We need a plate that carries an ultrasonic ranger at the front of a classroom robot while leaving the leads behind it in view. Yearly need: 300.

The datum is the centre of a pattern of four M3 holes in the robot's front wall, 48 mm across by 16 high. Two standoffs on one diagonal of it hold the plate 15 mm ahead of the wall; the screw heads are 5.6 mm across. The ranger's board is 45 × 20 mm, centred 5 mm above the datum, and is stuck on with two foam pads, each 10 × 14 mm and 14 mm to either side. Side ears of the chassis stand 43 mm from the datum on both sides, and a camera case passes 15.5 mm above it. The ranger weighs under 10 g. Use is indoors, at room temperature.

Seeing the leads calls for a clear sheet, and the load is only a few grams, so I laser-cut it from 3 mm cast acrylic with the film left on. It needs no tool and no finishing of its edges.

The plate is 84 × 30 mm. That leaves 1 mm to the ear on each side and 0.5 mm under the camera case, and the ranger's board ends level with the top edge. All four holes of the 48 × 16 pattern are cut, though only two are used, so the plate fits whichever diagonal has the standoffs. They are 4.2 mm for M3 screws: the play lets the plate be set straight and keeps the screws from pressing on the brittle edge of a hole, while the 5.6 mm heads still cover it.

The part in CadQuery (millimetres):

```python
"""Front plate."""

import cadquery as cq

GRID = 8
PLATE_W = 84
PLATE_H = 30
ACRYLIC = 3
PLATE_HOLE = 4.2
PLATE_SPAN = (6 * GRID, 2 * GRID)


result = (
    cq.Workplane("XY")
    .rect(PLATE_W, PLATE_H)
    .rarray(*PLATE_SPAN, 2, 2)
    .circle(PLATE_HOLE / 2)
    .extrude(ACRYLIC)
)
```
